- Closes the front of a tablet clamp's body, right behind the tablet, and keeps its sliding racks and pinion in place.
- Datum: the body's back face, on the pinion's axis; z points to the tablet, y up.
- Body: open tray, 104 x 62, with a tail 36 wide down to y -91.5; floor 2.4 thick, rim at z 11.
- Racks and pinion end at z 10.8. The pinion's moulding gate leaves a stub up to 0.5 high, within 6 of its axis.
- Screws (2.9) come from the back: at (±29, 0) and (±45, 0) through two steel arms that carry the clamp, at (±7.5, -77) through 6.2 holes in the lower jaw's tab, and at (46.3, 25.4) and (-46.3, -25.4).
- A rubber pad, 90 x 40, is glued on the front, where no screw may show.
- Load: a 0.7 kg tablet; 3,000 a year.

With all screws coming from behind, the cover itself has to hold the threads. It is a plate 2.5 thick in the body's outline, with eight bosses on its inner face. Each boss is 6 across and runs down to the body's floor at z 2.4, so a screw squeezes solid plastic and can't bow the plate onto the racks. The four at the arms carry the whole clamp, and 8.6 of boss gives their screws a long grip. The two in the tail also pass through the lower jaw's tab and pin it there.

The inner face lies at z 11, which leaves the racks and the pinion 0.2 to slide. The gate's stub would scrape, so a recess 15 across and 0.6 deep lets it turn freely and leaves 1.9 of plate.

PC-ABS is tough enough for knocks and takes tapping screws. All features draw one way, so the mould needs no slides, and the front stays plain for the pad.

CAD program (OpenSCAD, mm):

```openscad
/* Clamp cover. */

$fn = 96;
eps = 0.01;

DRAFT = 1;
SMALL_BOSS_D = 6;  // for 2.9 tapping screws
SMALL_PILOT_D = 2.3;
ARM_SCREWS = [29, 45];
TABLET_FOOT = -90;
BODY_X = 52;
BODY_Y = 31;
TAIL_X = 18;
BODY_FLOOR = 2.4;
BODY_H = 11;
BODY_WALL = 2.2;
COVER_T = 2.5;
COVER_DRAFT = 3;
COVER_R = 2;
BOSS_CHAMFER = 0.3;
TAB_SCREWS = [[-7.5, -77], [7.5, -77]];
PAD_SQUEEZE = 0.3;
FOOT_PAD = [10, 11, 2];
GATE_ROOM_D = 15;  // a recess in the cover, in which the stub of the pinion's gate runs free
GATE_ROOM = 0.6;
RACK_TOP = 22;
SPRING_Y = (RACK_TOP + BODY_Y - BODY_WALL) / 2;
CORNER_SCREW = 46.3;
FOOT_RIM = TABLET_FOOT - FOOT_PAD[2] + PAD_SQUEEZE;
COVER_END = FOOT_RIM + 0.2;

// Through the tilt arms, through the lower jaw's tab, and beyond each rack's mouth.
clamp_screws = concat(
    [for (x = ARM_SCREWS, side = [1, -1]) [side * x, 0]],
    TAB_SCREWS,
    [for (way = [1, -1]) [way * CORNER_SCREW, way * SPRING_Y]]
);

function arc(centre, r, from, to, steps = $fn / 4) =
    [for (i = [0 : steps]) let (a = from + (to - from) * i / steps) centre + r * [cos(a), sin(a)]];

// The points of one half, followed by those of the other.
function mirrored(half) =
    concat(half, [for (i = [len(half) - 1 : -1 : 0]) [-half[i][0], half[i][1]]]);

// The cover's outline, moved inward by inset.
function clamp_outline(inset = 0) = let (r = COVER_R) mirrored(concat(
    arc([TAIL_X - r, COVER_END + r], r - inset, -90, 0),
    arc([TAIL_X + r, -BODY_Y - r], r + inset, 180, 90),
    arc([BODY_X - r, -BODY_Y + r], r - inset, -90, 0),
    arc([BODY_X - r, BODY_Y - r], r - inset, 0, 90)
));

// The drafted plate, narrowing toward its top.
module plate() {
    bottom = clamp_outline();
    top = clamp_outline(COVER_T * tan(COVER_DRAFT));
    n = len(bottom);
    polyhedron(
        points = concat(
            [for (p = bottom) [p[0], p[1], BODY_H]],
            [for (p = top) [p[0], p[1], BODY_H + COVER_T]]
        ),
        faces = concat(
            [[for (i = [0 : n - 1]) i]],
            [[for (i = [n - 1 : -1 : 0]) n + i]],
            [for (i = [0 : n - 1]) [i, n + i, n + (i + 1) % n]],
            [for (i = [0 : n - 1]) [i, n + (i + 1) % n, (i + 1) % n]]
        ),
        convexity = 4
    );
}

// A screw boss under the plate, narrowing downward to a chamfered end.
module boss() {
    r = SMALL_BOSS_D / 2;
    tip = r - (BODY_H - BODY_FLOOR) * tan(DRAFT);
    rotate_extrude()
        polygon([
            [0, BODY_FLOOR],
            [tip - BOSS_CHAMFER, BODY_FLOOR],
            [tip + BOSS_CHAMFER * tan(DRAFT), BODY_FLOOR + BOSS_CHAMFER],
            [r, BODY_H],
            [r, BODY_H + 0.1],
            [0, BODY_H + 0.1]
        ]);
}

// A round hole, open below: diameter d at height start, narrowing toward end.
module hole(d, start, end, angle) {
    translate([0, 0, start - eps])
        cylinder(
            h = end - start + eps,
            r1 = d / 2 + eps * tan(angle),
            r2 = d / 2 - (end - start) * tan(angle)
        );
}

difference() {
    union() {
        plate();
        for (p = clamp_screws)
            translate(p) boss();
    }
    for (p = clamp_screws)
        translate(p) hole(SMALL_PILOT_D + 0.05, BODY_FLOOR, BODY_H + 1, 0.8);
    hole(GATE_ROOM_D, BODY_H, BODY_H + GATE_ROOM, 10);
}
```
